- Holds one of the two bushes on which an excavator's boom pivots.
- Datum: the machine's centre plane; distances outward along the pivot axis.
- Side plate of the boom's bracket: 55 to 67.7 mm.
- Fork of the boom, which turns past the bracket: inner face at 78 mm.
- Bush: pressed in, 38 mm outside, 30 mm long, for a 30 mm pin. Grease reaches it through the pin.
- Load: 33 kN square to the axis, in changing directions.
- Mud and grit.
- Needed: 1,200 a year.

The bush is 30 mm long and the side plate only 12.7 mm thick, so the plate alone can't hold it. I turn a sleeve from S355, 57.15 mm outside and 32 mm long, and weld it through the plate. It stands out nearly 10 mm on each side, which gives a land for a weld bead inside and outside.

The outer end lies at 77.5 mm, 0.5 mm from the boom's fork, so the fork is guided sideways by the boss and not by the plate.

The pressed bush needs a bore of 38 mm, but I turn it to 36 mm. The weld beads pull the bore out of round and out of line with the boss on the other side plate, and a bore turned to 38 mm at once would leave no metal to put that right. At 36 mm there is 1 mm all round. Once both bosses are welded in, they are bored in line to 38 mm, and only then are the bushes pressed in. A wall of 9.6 mm remains. At 33 kN the bush sees 33,000/(30 x 30) = 37 MPa. As the grease comes through the pin, the boss needs no grease hole.

CAD program (OpenSCAD, mm):

```openscad
// Bracket boss. z points outward along the pivot axis; z = 0 is the outer end, 77.5 mm from the machine's centre plane.

$fn = 96;

SEAT = 38;  // outside of the main pin's bush
MAIN_BOSS_D = 57.15;

outer = MAIN_BOSS_D;
bore = SEAT - 2;  // both bosses are bored in line to the seat's size after welding
start = -32;
end = 0;
edge = 0.5;

rotate_extrude()
    polygon([
        [bore / 2, start],
        [outer / 2 - edge, start],
        [outer / 2, start + edge],
        [outer / 2, end - edge],
        [outer / 2 - edge, end],
        [bore / 2, end]
    ]);
```
